This gear turns the load plate of a shelf-carrying robot. Heights are from the shoulder of the reducer shaft that it sits on.

- Mates with a ring gear: module 3, 120 teeth, 20° pressure angle, teeth from z = 18 to 43, centre distance 213 mm.
- Shaft: 20 mm diameter, ending at z = 33.5, with a 6 mm parallel key and an M8 thread in its end.
- The turning plate's underside passes at z = 45; nothing may touch it, screw head included.
- A guard stands 42 mm from the axis.
- Torque: 40 N m rated, 80 N m peak, both ways, at up to 82 rpm.
- Small backlash, since the plate's angle is read at the motor.
- Greased, indoors; 1,500 a year.

The centre distance fixes the teeth: 2 × 213/3 - 120 = 22, enough to avoid undercutting at 20°. Peak torque gives 80/0.033 = 2.4 kN at the pitch circle, about 100 MPa at the tooth root over the 24 mm in mesh. Bending is mild, but one pinion tooth meets the ring over five times a turn, so wear decides. I use 42CrMo4 and harden only the teeth, which keeps the bore to size.

The teeth sit on top of a 40 mm hub, 17 high, and run from z = 17 to 42, 3 mm below the plate. An M8 screw and washer on top would hit the plate, so they sink into a recess 28 wide and 8 deep.

It is turned, then hobbed, and the hub below the teeth is small enough for the hob to run out. The keyway goes right through so that it can be broached. The teeth are thinned by 0.15 mm for backlash.

CAD program (CadQuery, mm):

```python
"""Pinion."""

import math
import cadquery as cq

MODULE = 3
PINION_TEETH = 22
BACKLASH = 0.15
FACE_W = 25
PINION_HUB_D = 40
PINION_HUB_L = 17
PINION_BORE = 20
PINION_SINK = 8
PINION_KEY = 6
PINION_L = PINION_HUB_L + FACE_W


def cos(degrees):
    return math.cos(math.radians(degrees))


def gear_outline(teeth):
    """Involute teeth of 20 degrees, one of them on +x."""
    pitch = MODULE * teeth / 2
    base, root, tip = pitch * cos(20), pitch - 1.25 * MODULE, pitch + MODULE

    def involute(r):
        return math.tan(math.acos(base / r)) - math.acos(base / r)

    def half(r):
        return (math.pi * MODULE / 2 - BACKLASH) / (2 * pitch) + involute(pitch) - involute(max(r, base))

    def on(r, side, k):
        angle = 2 * math.pi * k / teeth + side * half(r)
        return r * math.cos(angle), r * math.sin(angle)

    wheel = cq.Workplane("XY").moveTo(*on(root, -1, 0))
    for k in range(teeth):
        wheel = (
            wheel.lineTo(*on(base, -1, k))
            .threePointArc(on((base + pitch) / 2, -1, k), on(pitch, -1, k))
            .threePointArc(on((pitch + tip) / 2, -1, k), on(tip, -1, k))
            .threePointArc(on(tip, 0, k), on(tip, 1, k))
            .threePointArc(on((pitch + tip) / 2, 1, k), on(pitch, 1, k))
            .threePointArc(on((base + pitch) / 2, 1, k), on(base, 1, k))
            .lineTo(*on(root, 1, k))
        )
        if k < teeth - 1:
            wheel = wheel.lineTo(*on(root, -1, k + 1))
    return wheel.close()


KEYWAY_TO = PINION_BORE / 2 + 2.8  # DIN 6885

hub = cq.Workplane("XY").circle(PINION_HUB_D / 2).extrude(PINION_HUB_L)
keyway = cq.Workplane("XY").box(KEYWAY_TO, PINION_KEY, PINION_L, centered=(False, True, False))

pinion = (
    gear_outline(PINION_TEETH)
    .extrude(FACE_W)
    .translate((0, 0, PINION_HUB_L))
    .union(hub)
    .faces(">Z")
    .workplane(origin=(0, 0, PINION_L))
    .cboreHole(PINION_BORE, 28, PINION_SINK)
    .faces("<Z")
    .edges(cq.selectors.RadiusNthSelector(0))
    .chamfer(0.6)
    .cut(keyway)
)

result = pinion
```
